Cable connections on a welding robot's turret need a lid against spatter and dust. Positions are (x, y, height) in mm from the waist axis and the deck's top.

- Cables arrive through a cast wall at y = −77: from an arch, x −27 to 27 and 67 high, and from a 25 mm hole at x = 51, height 46.
- Inside, at (−12, −156), stands a plug block, 62 × 30 × 44.
- The lid's rim stands on a flat shelf of the deck. In plan, the shelf reaches about 0.5 mm beyond the corners (−172, −78), (−172, −110), (−66, −195), (172, −195) and (172, −78).
- Two posts carry M4 threads facing −y, at x = −50 and 154, heights 10 and 34. Their faces lie at y = −192 and lean back 1.2°.
- A 32 mm conduit leaves at (147, −158, 62), 27° from vertical toward +x. Its grommet needs a 40 mm hole.
- An 18 mm cable leaves toward +x at (172, −165, 16); grommet hole 24 mm.
- An M5 tie post stands on top at (8, −152).
- The robot's arm passes 89 above the deck when laid back. Laid forward, its edge runs from (x 155, height 95) to (190, 62).

Yearly quantity: 1,000.

The lid is a five-sided box, open below, 344 mm wide, 117 mm deep and 76 mm high. That leaves 73 mm inside for the cables and 13 mm under the arm when it is laid back.

The top slopes down by 27° on the +x side. The conduit then leaves square to the surface, so its grommet sits flat, and the corner keeps away from the arm when that is laid forward.

It is moulded in PC-ABS V0, mouth down, with 3 mm walls leaning 1.2°. Round the top, inside corners have R1.5 and outside ones R4.5, so the wall stays even. The opening toward the arch runs out at the rim and its sides lean about 4.5°, so it needs no slide.

The four screw holes and the cable hole point sideways, across the mould's opening. They are drilled afterwards in a jig, with the conduit and tie-post holes.

The model, in FreeCAD:

```python
"""Turret cover, as it stands on the robot: z counts from the floor, and the deck's top is at z = 222."""

import math

import FreeCAD as App
import Part
from FreeCAD import Vector

X, Y, Z = Vector(1, 0, 0), Vector(0, 1, 0), Vector(0, 0, 1)


def tan(angle):
    return math.tan(math.radians(angle))


DRAFT = 1.2
COVER_R = 1.5  # inside corners round the top
CLEAR = {4: 4.5, 5: 5.5}
DECK_Z = 222
CABLE_BOX = [(-66, -195, 8), (172, -195, 8), (172, -78, 8), (-172, -78, 8), (-172, -110, 8)]  # plan of the turret cover
CABLE_BOX_TOP, CABLE_BOX_EAVE, COVER_WALL = 298, 287, 3
ARCH_WINDOW = [(-36, 215, 0), (72, 215, 0), (66, CABLE_BOX_TOP - 8, 6), (-30, CABLE_BOX_TOP - 8, 6)]  # the cover is open to the arch
FACET = App.Placement(Vector(120, -158, CABLE_BOX_TOP), App.Rotation(Y, 27))  # the top's slope on the +x side
POST_X = (-50, 154)
POST_SCREW_Z = (10, 34)
TIE_AT = (8, -152)
WELD_CABLE_AT = (-165, 238)
CONDUIT_D, WELD_CABLE_D = 32, 18


def pos(x, y, z=0):
    return App.Placement(Vector(x, y, z), App.Rotation())


def outline(points, inset=0):
    """A wire in XY round an anticlockwise convex polygon with corners (a, b, radius), moved in by inset."""
    rounds = []
    for before, (a, b, radius), after in zip(points[-1:] + points, points, points[1:] + points[:1]):
        corner = Vector(a, b, 0)
        normal = (corner - Vector(before[0], before[1], 0)).normalize().cross(Z)
        following = (Vector(after[0], after[1], 0) - corner).normalize().cross(Z)
        centre = corner - (normal + following) * (radius / (1 + normal.dot(following)))
        r = radius - inset
        middle = (normal + following).normalize()
        rounds.append((r, centre + normal * r, centre + middle * r, centre + following * r))
    edges = []
    for (r, start, middle, end), following in zip(rounds, rounds[1:] + rounds[:1]):
        if r:
            edges.append(Part.Arc(start, middle, end).toShape())
        edges.append(Part.LineSegment(end, following[1]).toShape())
    return Part.Wire(edges)


def drilled(place, d, depth):
    """A drill that goes down by depth from its place, and stands 1 mm proud of it."""
    return Part.makeCylinder(d / 2, depth + 1, Vector(0, 0, -depth)).transformed(place.toMatrix())


COVER_FRONT = App.Placement(Vector(0, CABLE_BOX[0][1], DECK_Z), App.Rotation(X, 90 - DRAFT))  # the cover's outer face
COVER_SCREWS = [COVER_FRONT * pos(x, z) for x in POST_X for z in POST_SCREW_Z]
CONDUIT_PORT = FACET * pos(30, 0)
WELD_CABLE_PORT = (App.Placement(Vector(CABLE_BOX[1][0], WELD_CABLE_AT[0], DECK_Z), App.Rotation(Y, 90 - DRAFT))
                   * pos(DECK_Z - WELD_CABLE_AT[1], 0))


def cable_box(inset=0):
    """The turret cover's outside, or with inset the room in it."""
    (x, y, _), (far_x, far_y, _) = CABLE_BOX[0], CABLE_BOX[-1]
    eaves = [App.Placement(Vector(x, y, CABLE_BOX_EAVE), App.Rotation(Z, turn) * App.Rotation(X, slope))
             for turn, slope in ((0, 20), (math.degrees(math.atan2(y - far_y, x - far_x)), 30))]
    top = CABLE_BOX_TOP - inset
    foot_wire = outline(CABLE_BOX, inset).translated(Vector(0, 0, DECK_Z))
    top_wire = outline(CABLE_BOX, inset + (top - DECK_Z) * tan(DRAFT)).translated(Vector(0, 0, top))
    box = Part.makeLoft([foot_wire, top_wire], True, True)
    for facet in (*eaves, FACET):
        above = Part.makeBox(1000, 1000, 500, Vector(-500, -500, -inset))
        box = box.cut(above.transformed(facet.toMatrix()))
    # the creases round the top; the drafted sides' own edges all start at the deck
    creases = [e for e in box.Edges if e.BoundBox.ZMin > DECK_Z + 1]
    return box.makeFillet(COVER_R + COVER_WALL - inset, creases)


def arch_window():
    face = Part.Face(outline(ARCH_WINDOW)).rotated(Vector(0, 0, 0), X, 90)
    return face.translated(Vector(0, -70, 0)).extrude(Vector(0, -20, 0))


def turret_cover_moulding():
    return cable_box().cut(cable_box(COVER_WALL)).cut(arch_window())


TURRET_COVER_CUTS = [drilled(place, CLEAR[4], COVER_WALL + 1) for place in COVER_SCREWS]
TURRET_COVER_CUTS += [
    drilled(CONDUIT_PORT, CONDUIT_D + 8, COVER_WALL + 2),
    drilled(WELD_CABLE_PORT, WELD_CABLE_D + 6, COVER_WALL + 1),
    drilled(pos(*TIE_AT, CABLE_BOX_TOP), CLEAR[5], COVER_WALL + 1),  # stud
]

result = turret_cover_moulding().cut(TURRET_COVER_CUTS).removeSplitter()
Part.show(result)
```
